This toothed pulley stands still on a camera's arm while the head's motor walks round it. It also holds a friction brake's springs and plate. Distances y run along the tilt axis toward the arm; angles from the rear upward.
- Steel hub: knurled, 15 mm across, from y 17.2 to 24.3. The joint is permanent.
- Belt: GT2, 2 mm pitch, 6 wide, middle at y 20.7; 4:1 from a flanged 16-tooth pinion. Peak 0.21 N m.
- Springs: three, 4 mm outside, 0.4 wire, on radius 12 at 90, 210 and 330°, pressing 4 N each. They need a seat at y 19.2.
- Brake plate: a ring, 20 mm inside and 28.4 outside, from y 23.9 to 24.7, with three tabs, 4 wide, at 30, 150 and 270°, radius 15.2 to 16, ending at y 20. They slide along y and pass on 0.07 N m.
- Home sensor on the head: slot at radius 17.5, from y 27.3 to 30.8. Shade it from 65 to 98°.
- The head's plate turns at y 26.5, with an arc slot at the sensor's radius.
- 3,000 a year.

Teeth, spring seats, guides and flag in one piece call for a moulding. Acetal slides well on the brake's tabs, and the belt pulls only 0.21 / 0.0204 = 10 N. It is moulded round the hub's knurl with a 1.8 mm sleeve, so the joint needs no screws in plastic.

The pulley is a cup. Its 64 teeth lie on a 7 mm wide rim without flanges, since the pinion guides the belt. A 2 mm web closes the side away from the head's plate and gives the springs their seat at y 19.2. Three 3 mm pegs keep them in place.

Each tab slides between two ribs, 4.4 mm apart, that end at y 25.2 and so clear the turning plate by 1.3 mm. The ribs stop the brake plate from turning but let it follow the wear.

The flag is a 35° arc, from 65 to 100°. It reaches y 30, which puts 2.7 mm of it into the sensor's slot and leaves 0.8 mm to the floor.

CAD program (build123d, mm):

```python
"""Tilt pulley. A cup that is moulded round its hub. It carries the home flag, and the pegs and forks for the brake."""

import math
from build123d import *

TILT_RANGE = (-30, 90)
OVERRUN = 3  # from the controller's tilt limits to the hard stops
PITCH = 2
BELT_LAND = 0.254
PINION_FACE = 7
TILT_TEETH = 64
PULLEY_WALL = 2
KNURL_D = 15
SLEEVE_END = 22.7
TILT_BELT_Y = 20.7
FLAG_R, FLAG_T, FLAG_ANGLE, FLAG_END = 17.5, 1.2, 65, 30
FLAG_ARC = OVERRUN + 2 - TILT_RANGE[0]  # the flag shades the sensor from level down to the stop, so it also tells on which side home lies
BRAKE_D = (20, 28.4)
BRAKE_TABS = (30, 150, 270)
TAB_W = 4
TAB_PLAY = 0.2
FORK_T = 1.3
FORK_END = 25.2
SPRING_D = 4
SPRING_WIRE = 0.4
SPRING_R = 12
LOW = (Align.CENTER, Align.CENTER, Align.MIN)
CUT = Mode.SUBTRACT


def tan(degrees):
    return math.tan(math.radians(degrees))


def polar(r, degrees):
    return r * math.cos(math.radians(degrees)), r * math.sin(math.radians(degrees))


def across(y, z=0):
    """The plane square to the tilt axis at y. Its axes are x and z, and it faces -y."""
    return Plane((0, y, z), x_dir=(1, 0, 0), z_dir=(0, -1, 0))


def outline(plane, *corners):
    """A closed sketch. A corner is (u, v), or (u, v, radius) if it is rounded; ("via", u, v) makes its side an arc."""
    with BuildSketch(plane) as sketch:
        with BuildLine():
            last, via = corners[0][:2], None
            for corner in (*corners[1:], corners[0]):
                if corner[0] == "via":
                    via = corner[1:]
                    continue
                ThreePointArc(last, via, corner[:2]) if via else Line(last, corner[:2])
                last, via = corner[:2], None
        make_face()
        for corner in corners:
            if corner[0] != "via" and len(corner) == 3:
                fillet(sketch.vertices().sort_by_distance((*corner[:2], 0))[0], corner[2])
    return sketch.sketch


def about_y(*corners, z=0, mode=Mode.ADD):
    """Revolves an outline of (radius, y) about the tilt axis, which lies at z."""
    revolve(outline(Plane((0, 0, z), x_dir=(0, 0, 1), z_dir=(-1, 0, 0)), *corners), Axis((0, 0, z), (0, 1, 0)), mode=mode)


def pegs(plane, points, d, length, draft=0, mode=Mode.ADD):
    """Round bosses or holes that are d across at the plane, and narrow by their draft along its normal (against it, if length < 0)."""
    for point in points:
        with Locations(Plane(plane.from_local_coords(point), x_dir=plane.x_dir, z_dir=plane.z_dir * math.copysign(1, length))):
            if draft:
                Cone(d / 2, d / 2 - abs(length) * tan(draft), abs(length), align=LOW, mode=mode)
            else:
                Cylinder(d / 2, abs(length), align=LOW, mode=mode)


def pitch_r(teeth):
    return teeth * PITCH / (2 * math.pi)


SPRING_SEATS = [polar(SPRING_R, a + 60) for a in BRAKE_TABS]


def toothed(plane, teeth, bore_r):
    """The section of a GT2 pulley, with a groove on its x axis."""
    groove = outline(Plane.XY, (0.3, 0.68), (-0.75, 0.56, 0.5), (-0.75, -0.56, 0.5), (0.3, -0.68))
    with BuildSketch(plane) as wheel:
        Circle(pitch_r(teeth) - BELT_LAND)
        with PolarLocations(pitch_r(teeth) - BELT_LAND, teeth):
            add(groove, mode=CUT)
        Circle(bore_r, mode=CUT)
    return wheel.sketch


def oblong(plane, u, v, r=0):
    """A rectangle from u[0] to u[1] and v[0] to v[1]."""
    return outline(plane, *[(a, b, r) if r else (a, b) for a, b in ((u[0], v[0]), (u[1], v[0]), (u[1], v[1]), (u[0], v[1]))])


def flag(plane, r, height, start, arc):
    """A curved vane that stands on the plane and passes through a sensor's slot."""
    root, tip = FLAG_T / 2, FLAG_T / 2 - height * tan(0.6)
    with BuildPart() as vane:
        section = Plane(plane.origin, x_dir=plane.x_dir.rotate(Axis((0, 0, 0), plane.z_dir), start), z_dir=-plane.y_dir.rotate(Axis((0, 0, 0), plane.z_dir), start))
        revolve(outline(section, (r - root, 0), (r + root, 0), (r + tip, height), (r - tip, height)), Axis(plane.origin, plane.z_dir), arc)
    return vane.part


TILT_RIM_Y = (TILT_BELT_Y - PINION_FACE / 2, TILT_BELT_Y + PINION_FACE / 2)
TILT_WEB_Y = TILT_RIM_Y[0] + PULLEY_WALL  # the face that the springs stand on

(low, high), web, r, sleeve = TILT_RIM_Y, TILT_WEB_Y, pitch_r(TILT_TEETH), KNURL_D / 2 + PULLEY_WALL
inside, fork = r - 2.6, TAB_W / 2 + TAB_PLAY
with BuildPart() as pulley:
    extrude(toothed(across(low), TILT_TEETH, KNURL_D / 2), high - low, dir=(0, 1, 0))
    about_y((0, SLEEVE_END), (sleeve - 0.3, SLEEVE_END), (sleeve - 0.2, web, 0.5), (inside - 0.1, web, 0.5), (inside, high), (0, high), mode=CUT)
    pegs(across(web), SPRING_SEATS, SPRING_D - 2 * SPRING_WIRE - 0.2, web - SLEEVE_END, 2)
    for angle in BRAKE_TABS:
        x, z = polar(1, angle)
        for side in (-1, 1):
            extrude(oblong(Plane((0, web, 0), x_dir=(x, 0, z), z_dir=(0, 1, 0)), (BRAKE_D[1] / 2 + 0.3, inside + 0.2), sorted((side * fork, side * (fork + FORK_T)))), FORK_END - web, dir=(0, 1, 0), taper=0.6)
    add(flag(Plane((0, web, 0), x_dir=(1, 0, 0), z_dir=(0, 1, 0)), FLAG_R, FLAG_END - web, -FLAG_ANGLE - FLAG_ARC, FLAG_ARC))

result = pulley.part
```
